A 400 V three-phase motor runs in mineral oil. Its stator slots are filled with thin enamelled wire through a narrow mouth. This part closes one slot, so that no wire can reach the rotor or touch the core. Radii are from the motor axis.

- Core: 124 mm long. The slot is 6.5 mm wide from radius 36 mm outward. Its mouth, 2.4 mm wide, opens to the bore at radius 35 mm.
- Slot liner: 0.25 mm thick on the slot's sides and bottom, leaving 6.0 mm between its sides. It is open at radius 36 mm and stands 3 mm out of each core end.
- Coil ends start 5 mm beyond the core. 
- Surface path from wire to bare core: at least 2.5 mm.
- It is drawn in endwise with the coils.
- It takes as little wire room as possible.
- Winding up to 130 °C.
- 72,000 a year.

The slot needs a lid that insulates but leaves the room to the copper. I make it a channel of 0.25 mm aramid paper, which stands 130 °C and hot oil. A strip about 11.2 mm wide is cut and hot-folded.

- **Web:** 6.0 mm wide, to fit between the liner's sides. It bridges the 2.4 mm mouth and laps the tooth lips by 1.8 mm on each side, so the wires cannot push it through.
- **Legs:** 3 mm deep overall, pointing away from the rotor and lying inside the liner. Wire at a leg's edge is then 3 mm of surface from the core. A flat strip would leave a direct path at each side.
- **Wire room:** the paper fills about 11.2 x 0.25 = 2.8 mm² of the slot. 
- **Length:** 130 mm, which is 3 mm past the core at each end for the same surface path, and 2 mm short of the coil ends.

The part in CadQuery (millimetres):

```python
"""Slot wedge."""

import cadquery as cq

STATOR_WIDTH = 124
SLOT_FROM = 36
SLOT_W = 6.5
LINER_T, LINER_CUFF, WEDGE_LEG = 0.25, 3, 3  # the wedge is a channel of the same paper, whose legs lap inside the liner
WEDGE_W = SLOT_W - 2 * LINER_T


def wedge_shape(inset):
    """The body of a wedge in the slot on +x, narrowed by inset."""
    return (
        cq.Workplane("XY", origin=(SLOT_FROM + inset, 0, -LINER_CUFF))
        .rect(WEDGE_LEG - inset, WEDGE_W - 2 * inset, centered=(False, True))
        .extrude(STATOR_WIDTH + 2 * LINER_CUFF)
        .edges("|Z and <X")
        .fillet(2 * LINER_T - inset)
    )


wedge = wedge_shape(0).cut(wedge_shape(LINER_T))

result = wedge
```
